- The upright pin on which a hose boom swings by hand, on top of a post.
- Datum: the post's top end, on its axis; z up.
- Post: steel tube 90 mm outside, 80 inside; the pin is welded to it.
- Boom sleeve: two flanged bushes of 50 mm bore, 45 long, flanges 76 across. The lower flange rests at z 15, and the upper bush ends at z 225. A 76 mm washer with an M12 screw keeps the sleeve on.
- An M20 screw in the sleeve, at z 120, points at the pin. Its tip ends 22 mm from the axis, and must limit the swing to 43 degrees either way.
- Tipping load, with someone hanging on the boom: 1.1 kN m.
- 24 a year.

The bushes fix the pin at 50 mm. At the lower bush 1.1 kN m bends it with 90 MPa, which S235 bears, and S235 welds to the post without fuss.

A spigot of 79.5 mm drops 25 mm into the tube and centres the pin for welding. Above it a cone narrows to a 68 mm shoulder, on which the lower bush turns. The pin ends at z 225.3, so the washer leaves the sleeve 0.3 mm of play.

For the swing limit I mill a flat into the pin, 9.5 mm from the axis and 26 mm high. The screw's tip turns over it until its edge touches, at 43 degrees. The flat lies midway between the bushes. At its lower end 58% of the moment still acts: about 102 MPa in what is left. The rest is plain turning, 250 mm long.

The model, in CadQuery:

```python
"""Jib pivot."""

import cadquery as cq

POST = (90, 5)
SLEEVE_L = 200
PIVOT_D = 50
PITCH = {3: 0.5, 4: 0.7, 5: 0.8, 6: 1, 8: 1.25, 10: 1.5, 12: 1.75, 16: 2, 20: 2.5}
TAP_DRILL = {3: 2.5, 4: 3.3, 5: 4.2, 6: 5, 8: 6.8, 10: 8.5, 12: 10.2, 16: 14, 20: 17.5}


def profile(points):
    """Half section (r, z) of a round piece."""
    return cq.Workplane("XZ").polyline(points).close()


def tap(m, depth):
    """Blind threads; the tap drill goes three pitches deeper and ends in its point."""
    r, end = TAP_DRILL[m] / 2, depth + 3 * PITCH[m]
    return profile([(0, 0), (m / 2, 0), (m / 2, -depth), (r, -depth), (r, -end), (0, -end - 0.6 * r)]).revolve(360, (0, 0), (0, 1))


PIVOT_COLLAR = 15
PIVOT_FLAT = 9.5
PIVOT_FLAT_H = 26
PIVOT_FLAT_Z = PIVOT_COLLAR + 5 + SLEEVE_L / 2
PIVOT_TOP = PIVOT_COLLAR + SLEEVE_L + 10.3
SPIGOT_R = POST[0] / 2 - POST[1] - 0.25
COLLAR_R = POST[0] / 2 - 1
CHAMFER = 1
PIVOT = [
    (0, -25),
    (SPIGOT_R - CHAMFER, -25),
    (SPIGOT_R, -25 + CHAMFER),
    (SPIGOT_R, 0),
    (COLLAR_R - CHAMFER, 0),
    (COLLAR_R, CHAMFER),
    (COLLAR_R, 4),
    (34, PIVOT_COLLAR),
    (PIVOT_D / 2, PIVOT_COLLAR),
    (PIVOT_D / 2, PIVOT_TOP - CHAMFER),
    (PIVOT_D / 2 - CHAMFER, PIVOT_TOP),
    (0, PIVOT_TOP),
]


def make_jib_pivot():
    flat = cq.Workplane("XY").box(PIVOT_D, PIVOT_D, PIVOT_FLAT_H).translate((-PIVOT_FLAT - PIVOT_D / 2, 0, PIVOT_FLAT_Z))
    return (
        profile(PIVOT)
        .revolve(360, (0, 0), (0, 1))
        .cut(tap(12, 24).translate((0, 0, PIVOT_TOP)))
        .cut(flat)
    )


result = make_jib_pivot()
```
